- A lengthwise member of the welded cage that forms a field robot's body. Two lie along the foot of the sides, four carry equipment shelves. 120 a year.
- Datum: the cage's front end, against the front wall's inner face. The cage's rear plane is at 2,938 mm.
- The shelf rails rest on cross tubes 40 mm wide, centred at 20, 108, 1,048, 1,988 and 2,918 mm.
- The foot rails lie on a sealing tape 42 mm wide and take upright posts 40 mm deep.
- Worst load: 800 N spread over one span between cross tubes, three times that in a pothole.
- Damp air; painted with the cage.

The longest span is 940 mm. There 800 N gives 800 x 0.94 / 8 = 94 N m. A 40 x 40 x 2 box with rounded corners has 3.47 cm³, so the stress is 27 MPa, and 81 MPa in a pothole. S235 has ample reserve, and a 2 mm wall still welds without burning through.

The 40 mm face also matches the posts that stand on the foot rails and presses the sealing tape along its middle. That lets one section serve all six places, though the foot rails are loaded differently.

I saw it to 2,938 mm, square at both ends, and leave it without holes. Everything fixed to it is welded, so there is no left, right or upside down, and the rails can be cut as one batch.

The model, in CadQuery:

```python
"""Long rail."""

import cadquery as cq

FRONT = -1400
CAGE_REAR = 1540
SKIN_T = 2
TUBE = 40
TUBE_WALL = 2
CAGE_FRONT = FRONT + SKIN_T


def hollow(w, h, wall, length):
    """Length of an EN 10219 tube."""
    outer = cq.Workplane("XY").rect(w, h).extrude(length).edges("|Z").fillet(2 * wall)
    inner = (
        cq.Workplane("XY")
        .rect(w - 2 * wall, h - 2 * wall)
        .extrude(length)
        .edges("|Z")
        .fillet(wall)
    )
    return outer.cut(inner)


w = TUBE
h = TUBE
length = CAGE_REAR - CAGE_FRONT

result = hollow(w, h, TUBE_WALL, length)
```
